Needed: the outboard cover of a robot's right swinging drive arm, 200,000 a year. Datum: the arm's pivot; x toward the axle, y up (arm raised), z outward.

- Gear case: rim at z = 14.5, ends of 16 mm radius outside and 14.2 mm inside round x = 0 and 63.8; 1.9 mm screw holes at x = 20.25 and 54.6, y = ±13.4.
- Steel pins fixed in the case: 2 mm at x = 13.5, ending at z = 14, its gear at z = 9.2; 3 mm at x = 27 and 45.4, ending at z = 16, their gears at z = 14. Teeth push them up to 110 N across the arm.
- Axle: 8 mm journal at x = 63.8, to z = 16.5.
- Housing: 8.3 mm pivot bore, z = 19 to 21.5.
- Spring: 23 N toward the axle, hooked at x = −5.7, y = 24.4 by a full loop of 0.9 mm wire, 7 mm outside.
- Dropped 26°, the arm stops on a roof edge 9.5 mm behind the pivot, 18 to 20 mm above it, and presses a switch lever 22 to 25 mm above it that ends at z = 7.

Grit and grease.

One moulding can close the case, carry the outer pivot, hold the spring and stop the drop. Glass-filled nylon gives the stiffness for pins pushed by 110 N, and injection moulding gives the many bosses.

The plate is 2 mm thick. Three pins fixed in one moulding will never match three round holes in another. So only the pin at x = 45.4 is a press fit and locates the cover. The other two enter slots with 0.25 mm of play each way along the arm; the teeth push across the arm, onto the slots' flanks. A long boss reaches down to z = 9.3 to hold the first gear endwise.

The axle runs in a blind 8.2 mm bore, which keeps grit out. The pivot is a hollow 8 mm stub.

A horn rises from the plate with a 2.4 mm eye for the spring. Its rear edge meets the roof at full drop, and a rib on it reaches in to z = 5.5, far enough to catch the switch lever.

A full loop can't be hooked in here. It must close round the horn's rear edge and needs 2.5 mm of room inside the plate, but the rib stands across its way, 0.9 mm behind the eye and 9 mm deep. The rib can't move aside, as the switch lever lies at the spring's height. So before this is made, the spring's designer must agree to an open hook at this end, of the same wire and the same round bend, put in from outside and ending 1 mm past the plate's inner face. Its tip then clears the rib by 0.6 mm, and the spring's pull keeps the bend in the eye.

The model, in CadQuery:

```python
"""Right gear cover."""

import math
import cadquery as cq

THIN = 2
DRAFT = 0.6
SMALL_CLEAR = 2.5
PIN_TIGHT = 0.02

FINE = 0.5
COARSE = 0.8
PINION, FINE_WHEEL, COARSE_PINION, COARSE_WHEEL = 12, 42, 14, 32  # teeth
FINE_C, COARSE_C = FINE * (PINION + FINE_WHEEL) / 2, COARSE * (COARSE_PINION + COARSE_WHEEL) / 2
CLUSTER_L = 6.7
LAYERS = (2.5, 6, 9.6)  # where the gear wheels lie, from the outside of a case's floor
WHEEL_W = 16
TRACK = 230
AXLE_Y = 4
ARM_PINS = (FINE_C, 2 * FINE_C, 2 * FINE_C + COARSE_C)
PIN_SLOT = 0.25  # play of the first two pins in the cover, each way along the arm
ARM_L = 2 * FINE_C + 2 * COARSE_C
ARM_R = 16.2
ARM_DEPTH = 14.5
DROP = 26
ARM_X, PIVOT_Y = TRACK / 2 + WHEEL_W / 2 + 1, AXLE_Y - ARM_L
ARM_SCREWS = [(x, y) for x in (1.5 * FINE_C, ARM_L - COARSE_C / 2) for y in (13.4, -13.4)]
WELL = (ARM_X - 19, ARM_X + 19, PIVOT_Y - 17, AXLE_Y + 33)  # x0, x1, y0, y1 inside
HORN_STOP, HORN_EYE = 9.5, (5.6, 24.4)  # rear edge and spring eye of the arm's horn at full drop, from the pivot


def level(z):
    return cq.Workplane("XY", origin=(0, 0, z))


def posts(places, d, z0, z1):
    """Drafted bosses or cored holes, d across at z0."""
    height, way = abs(z1 - z0), math.copysign(1, z1 - z0)
    post = cq.Solid.makeCone(
        d / 2,
        d / 2 - height * math.tan(math.radians(DRAFT)),
        height,
        cq.Vector(0, 0, z0),
        cq.Vector(0, 0, way),
    )
    return cq.Workplane("XY").pushPoints(places).eachpoint(lambda loc: post.moved(loc))


def holes(places, d, z0, z1):
    """Plain pin holes and seats."""
    return level(z0).pushPoints(places).circle(d / 2).extrude(z1 - z0)


def dropped(solid):
    """A solid of the arm, given where it lies at full drop."""
    return solid.rotate((0, 0, 0), (0, 0, 1), DROP)


def ring(r0, r1, z0, z1, start, arc, at):
    """Part of a ring about z, from the angle start."""
    return (
        cq.Workplane("XZ")
        .polyline([(r0, z0), (r1, z0), (r1, z1), (r0, z1)])
        .close()
        .revolve(arc, (0, 0, 0), (0, 1, 0))
        .rotate((0, 0, 0), (0, 0, 1), start)
        .translate((at[0], at[1], 0))
    )


CENTRE = [(0, 0)]
first, second, third = ([(x, 0)] for x in ARM_PINS)
axle, face, first_end = [(ARM_L, 0)], ARM_DEPTH + THIN, LAYERS[0] + CLUSTER_L + 0.1
horn = [(HORN_STOP, 10), (HORN_STOP, 28.3), (2, 28.3), (-6, 12)]
rib = [(HORN_STOP, 19), (HORN_STOP, 27), (HORN_STOP - 1.8, 27), (HORN_STOP - 1.8, 19)]

cover = level(ARM_DEPTH).center(ARM_L / 2, 0).slot2D(ARM_L + 2 * ARM_R, 2 * ARM_R).extrude(THIN)
cover = cover.union(dropped(level(ARM_DEPTH).polyline(horn).close().extrude(THIN).edges("|Z and >Y").fillet(2)))
# stops the drop, and works the drop switch
cover = cover.union(dropped(level(face - 1).polyline(rib).close().extrude(5.5 - (face - 1), taper=DRAFT)))

cover = (
    cover.union(posts(CENTRE, 12, face - 1, WELL[1] - 0.3 - ARM_X))
    .union(level(face - 1).circle(8 / 2).extrude(WELL[1] + 3 - ARM_X - (face - 1)))  # outer pivot
    .cut(posts(CENTRE, 4.4, ARM_DEPTH, WELL[1] + 1.2 - ARM_X))
    .union(posts(axle, 12, face - 1, face + 1.6))
    .union(posts(second + third, 6, ARM_DEPTH - 0.4, face + 0.8))
    .union(posts(first, 4.8, face - 1, first_end))
)

# lips that locate it in the case
for start, at, z in ((120, (0, 0), ARM_DEPTH - 1.5), (-60, axle[0], ARM_DEPTH - 0.45)):
    cover = cover.union(ring(ARM_R - 3.3, ARM_R - 2.1, z, face - 1, start, 120, at))

cover = cover.cut(holes(axle, 8.2, ARM_DEPTH - 1, face + 0.3))
cover = cover.cut(holes(third, 3 - PIN_TIGHT, 0, face - 0.3))  # this pin locates the cover
lead_in = cq.Solid.makeCone(3 / 2 + 0.3, 3 / 2 - 0.1, 0.3 + 0.1, cq.Vector(ARM_PINS[2], 0, ARM_DEPTH - 0.4), cq.Vector(0, 0, 1))
cover = cover.cut(cq.Workplane(obj=lead_in))

# the others lie in slots, whose flanks take the teeth's push
for x, d, mouth, floor in (
    (ARM_PINS[0], 2.1, first_end, ARM_DEPTH + 0.2),
    (ARM_PINS[1], 3.05, ARM_DEPTH - 0.4, face - 0.3),
):
    at_mouth = level(mouth).center(x, 0)
    cover = cover.cut(at_mouth.slot2D(d + 2 * PIN_SLOT, d).extrude(floor - mouth))
    cover = cover.cut(level(mouth).center(x, 0).slot2D(d + 0.5 + 2 * PIN_SLOT, d + 0.5).extrude(0.35, taper=45))

cover = cover.cut(holes(ARM_SCREWS, SMALL_CLEAR, ARM_DEPTH, face))
# takes the spring's open hook from outside; the rib leaves no room for a full loop
cover = cover.cut(dropped(holes([HORN_EYE], 2.4, ARM_DEPTH, face)))

result = cover
```
